The drone has two small controllers, each in its own case. This is the lower half, which carries the board; 400 are needed a year.

The board is 52 × 40 mm and 1.6 mm thick, with 2.7 mm holes on a 45 × 33 mm pattern. Its solder side faces down and must touch nothing but its supports at the corners. Cables plug in on the upper side, along both long edges, so nothing may stand above the board there.

The lid has posts over the same four holes, which take 2.2 × 9.5 mm tapping screws from below; the heads are 4.2 mm across and 1.8 mm high. At least 5 mm of each screw should enter the lid. The tray is stuck down on 1 mm foam tape on a metal plate, with room for 62 × 52 mm.

The tray insulates the board from the metal plate, and at 400 a year it can be printed in PETG, flat on its floor and without supports.

Its outside is 57 × 45 mm with 1.8 mm walls, which leaves 0.7 mm round the board. Four corner pads hold the board 4.2 mm up, so 2.4 mm stays free between the 1.8 mm floor and the solder side. The rim ends at 5.8 mm, flush with the board's upper face, and plugs pass straight out over it.

The screw heads must not touch the plate or lift the tape. They sit in recesses 4.8 mm wide and 2.1 mm deep, 0.3 mm below the surface. Above each recess 2.1 mm of pad remains under load. After the pad and the board, 9.5 − 2.1 − 1.6 = 5.8 mm of screw enters the lid.

The recesses open downward, onto the print bed. With an open hole above, the rim of each 2.6 mm screw hole would start in mid-air, 1.1 mm inside the recess wall, just where the head bears. So each hole is closed at the roof of its recess by a 0.2 mm skin, which bridges the 4.8 mm and is drilled out to 2.6 mm after printing. A first layer of 0.3 mm and nine of 0.2 mm reach the roof at 2.1 mm, so that the next layer is the skin.

The part in build123d (millimetres):

```python
"""Case tray."""

from build123d import *

BOARD_T = 1.6
CONTROL_PITCH = (45, 33)
CASE = (57, 45)
CASE_WALL = 1.8
CASE_SEAT = 4.2
CASE_H = 14.6
CASE_BOSS = 7
CASE_SKIN = 0.2  # one printed layer, closes each screw hole over its recess
CASE_SPLIT = CASE_SEAT + BOARD_T
BASE = (Align.CENTER, Align.CENTER, Align.MIN)


def grid(x, y):
    return [(i * x / 2, j * y / 2) for i in (-1, 1) for j in (-1, 1)]


def block(size, radius=1.5):
    with BuildPart() as part:
        with BuildSketch():
            RectangleRounded(size[0], size[1], radius)
        extrude(amount=size[2])
    return part.part


def case_corners():
    with BuildSketch() as sketch:
        with GridLocations(CONTROL_PITCH[0] + 2, CONTROL_PITCH[1] + 2, 2, 2):
            RectangleRounded(CASE_BOSS + 1, CASE_BOSS + 1, 0.7)
    return sketch.sketch


with BuildPart() as part:
    add(block((*CASE, CASE_SPLIT), 2.5))
    with Locations((0, 0, CASE_WALL)):
        Box(CASE[0] - 2 * CASE_WALL, CASE[1] - 2 * CASE_WALL, CASE_H, align=BASE, mode=Mode.SUBTRACT)
    extrude(case_corners(), amount=CASE_SEAT)
    with Locations(*grid(*CONTROL_PITCH)):
        Cylinder(2.4, 2.1, align=BASE, mode=Mode.SUBTRACT)
    with Locations(*[(x, y, 2.1 + CASE_SKIN) for x, y in grid(*CONTROL_PITCH)]):  # the skin below is drilled out after printing
        Cylinder(1.3, CASE_H, align=BASE, mode=Mode.SUBTRACT)

result = part.part
```
